This part closes the 180 mm opening under the cast aluminium foot of a robot arm against coolant spray, and comes off for access to the drive inside. Measured from the foot's vertical axis and the floor, its seat is a 203 mm round recess whose face lies 6.8 mm up, with eight M4 threads equally spaced on a 191 mm circle; a nitrile gasket, 11 mm wide and 0.8 mm thick when squeezed by 0.2 mm, lies between and pushes back with about 0.4 MPa as long as its faces can slip. The screws have 5 mm shoulders and heads 8 mm wide and 2.2 mm high, nothing may touch the floor, and 400 are needed a year.

The part has to press evenly on a gasket and stay clear of the floor. A flat disc does both. I cut it by laser from DC01 sheet, which needs no tool at 400 a year, and zinc plate it against coolant.

The diameter is 202 mm, which leaves 0.5 mm all round in the recess. The thickness is 3 mm. Between screws 75 mm apart, the 11 mm rim taken alone as a fixed beam carries 4.4 N/mm and bows 0.07 mm, so most of the 0.2 mm squeeze remains. On the same sum, 2 mm sheet would bow 0.24 mm and lose it all. Rubber that sticks to its faces pushes harder, so the joint still needs a leak test.

The underside then lies 6.8 − 0.8 − 3 = 3 mm above the floor, and the screw heads clear it by 0.8 mm. Eight 5.5 mm holes pass the 5 mm shoulders with room for the scatter of both hole patterns.

The part in OpenSCAD (millimetres):

```openscad
// Bottom plate. z = 0 is the face on the gasket, 6 mm above the floor, and z points down.

$fn = 96;

cover_screw_hole = 5.5;
bottom_d = 202;
bottom_t = 3;
bottom_pcd = 191;
bottom_count = 8;

eps = 0.01;

difference() {
    cylinder(d = bottom_d, h = bottom_t, $fn = 360);
    for (i = [0 : bottom_count - 1])
        rotate([0, 0, (i + 0.5) * 360 / bottom_count])
            translate([bottom_pcd / 2, 0, -eps])
                cylinder(d = cover_screw_hole, h = bottom_t + 2 * eps);
}
```
